The front end of a beer tap's barrel is open so that a brush can pass through when the valve is out. This part closes it. Depths are measured from the nose face.

- Recess: 14 mm across, 2 mm deep.
- Sealing bore: 12.5 mm, down to 4.5 mm.
- Thread: M12 x 1 from 4.5 mm, usable to 10 mm.
- The valve shaft comes to within 10 mm of the nose face and must not be touched.
- Seal: an O-ring of 10 mm bore and 1.5 mm cord, already stocked for the tap.
- The space behind is drained, so the seal sees drips and cleaner, not line pressure.
- Staff must be able to remove it without a special tool, and nothing should stand out from the nose.
- Quantity: 30,000 a year.

The plug has to vanish into the nose and still come out by hand. It is turned from brass CW617N bar and chromed to match a bright tap. A 13.8 mm head, 2 mm thick, fills the recess flush. A coin slot 2.5 mm wide and 1.2 mm deep crosses it, milled after turning.

Directly under the head is a 2 mm wide groove with a 10.1 mm floor. In the 12.5 mm bore that leaves 1.2 mm for the 1.5 mm cord, a 20% squeeze. The M12 x 1 thread follows and ends 8.5 mm from the face, which leaves 1.5 mm to the valve shaft. With so little pressure behind it, a little over 3 mm of full thread is enough. A 0.7 mm chamfer starts the thread and helps the O-ring over it.

CAD program (FreeCAD, mm):

```python
"""Nose plug."""

import FreeCAD as App
import Part
from FreeCAD import Vector

PLUG_D = 12
SQUEEZE = 0.8
GLAND_D = 12.5
PLUG_RECESS_D = 14
PLUG_HEAD = 2
PLUG_L = 8.5
COIN_W = 2.5
COIN_DEPTH = 1.2
GLAND_RING = (10, 1.5)
RING_GROOVE = 2


def groove_d(bore, ring):
    return bore - 2 * ring[1] * SQUEEZE


def edges_at(shape, z):
    return [e for e in shape.Edges if abs(e.CenterOfMass.z - z) < 1e-4]


d, root, thread = PLUG_RECESS_D - 0.2, groove_d(GLAND_D, GLAND_RING), -PLUG_HEAD - RING_GROOVE
head = Part.makeCylinder(d / 2, PLUG_HEAD, Vector(0, 0, -PLUG_HEAD))
head = head.makeChamfer(0.3, edges_at(head, 0))
neck = Part.makeCylinder(root / 2, RING_GROOVE, Vector(0, 0, thread))
body = Part.makeCylinder(PLUG_D / 2, PLUG_L + thread, Vector(0, 0, -PLUG_L))
body = body.makeChamfer(0.7, edges_at(body, -PLUG_L))
plug = head.multiFuse([neck, body]).removeSplitter()

coin_slot = Part.makeBox(2 * d, COIN_W, COIN_DEPTH, Vector(-d, -COIN_W / 2, -COIN_DEPTH))

result = plug.cut(coin_slot)
Part.show(result)
```
